- First gear of the drive that moves a model submarine's ballast piston.
- Datum: the tip of the motor's shaft, on its axis; distances run toward the motor.
- Motor shaft: 2 mm, with its last 6 mm knurled to 2.01 mm. The gear goes on over the tip and must stay without a screw.
- Mating wheel: plastic, module 0.5, 54 teeth, 20° pressure angle, profile shift -0.3, centre distance 16.5 mm. Its teeth lie from 0.5 to 4.5 mm.
- A fixed plate starts at 8 mm.
- Ratio: 4.5 to 1.
- Torque: 5 mN m at about 9,100 rpm, about 15 mN m at its peak; both ways.
- Dry air, little grease.
- 1,000 a year.

A ratio of 4.5 against 54 teeth makes it 12 teeth. A standard 20° gear undercuts below 17, so the teeth are shifted outward by 0.3 module; the limit for 12 is 0.298. The wheel's opposite shift keeps the centre distance at 16.5 mm.

That gives 7.3 mm over the tips and 5.05 mm at the root, which leaves 1.5 mm of wall round the 2 mm bore. The wall is enough for a press fit on the knurl, and a 0.3 mm chamfer at the motor's end starts it straight.

The gear is 6 mm wide. It covers the wheel's 4 mm with some to spare each way and stays 2 mm off the plate. At its peak the teeth carry 5 N (15 N mm over 3 mm).

Brass runs well against plastic. The blank is turned and reamed, then hobbed on its bore so that the teeth run true.

CAD program (FreeCAD, mm):

```python
"""Pinion."""

import FreeCAD as App
import Part
from FreeCAD import Vector
from math import acos, cos, degrees, pi, radians, sin, tan

MOTOR_370 = (24.4, 31, 6.4, 2, 2, 14, 17)
PINION_TEETH = 12
FINE = 0.5
GEAR_SHIFT = 0.3
BACKLASH = 0.08
PINION_W = 6


def polar(r, angle):
    return Vector(r * cos(radians(angle)), r * sin(radians(angle)), 0)


def gear_outline(module, teeth, shift):
    """Involute teeth of 20 degrees, one of them on +x."""
    pitch_r, pressure = module * teeth / 2, radians(20)
    base_r, tip_r, root_r = pitch_r * cos(pressure), pitch_r + module * (1 + shift), pitch_r - module * (1.25 - shift)
    involute = lambda angle: tan(angle) - angle
    thick = module * (pi / 2 + 2 * shift * tan(pressure)) - BACKLASH
    half = lambda r: degrees(thick / (2 * pitch_r) + involute(pressure) - involute(acos(min(base_r / r, 1))))
    foot_r = max(base_r, root_r)
    flank = (foot_r, (foot_r + tip_r) / 2, tip_r)
    edges = []
    for middle in [k * 360 / teeth for k in range(teeth)]:
        rising = [polar(r, middle - half(r)) for r in flank]
        falling = [polar(r, middle + half(r)) for r in reversed(flank)]
        root_start = polar(root_r, middle - half(foot_r))
        root_end = polar(root_r, middle + half(foot_r))
        next_root = polar(root_r, middle + 360 / teeth - half(foot_r))
        if foot_r > root_r:
            edges.append(Part.LineSegment(root_start, rising[0]).toShape())
        edges.append(Part.Arc(*rising).toShape())
        edges.append(Part.LineSegment(rising[-1], falling[0]).toShape())
        edges.append(Part.Arc(*falling).toShape())
        if foot_r > root_r:
            edges.append(Part.LineSegment(falling[-1], root_end).toShape())
        edges.append(Part.LineSegment(root_end, next_root).toShape())
    return Part.Face(Part.Wire(edges))


def rims(part, radius):
    """A piece's round edges of one radius."""
    return [edge for edge in part.Edges if isinstance(edge.Curve, Part.Circle) and abs(edge.Curve.Radius - radius) < 1e-6]


def rim(part, radius, z):
    return [edge for edge in rims(part, radius) if abs(edge.Curve.Center.z - z) < 1e-6]


pinion = gear_outline(FINE, PINION_TEETH, GEAR_SHIFT).extrude(Vector(0, 0, PINION_W))
pinion = pinion.cut(Part.makeCylinder(MOTOR_370[4] / 2, PINION_W + 2, Vector(0, 0, -1)))
pinion = pinion.makeChamfer(0.3, rim(pinion, MOTOR_370[4] / 2, PINION_W))

result = pinion
Part.show(result)
```
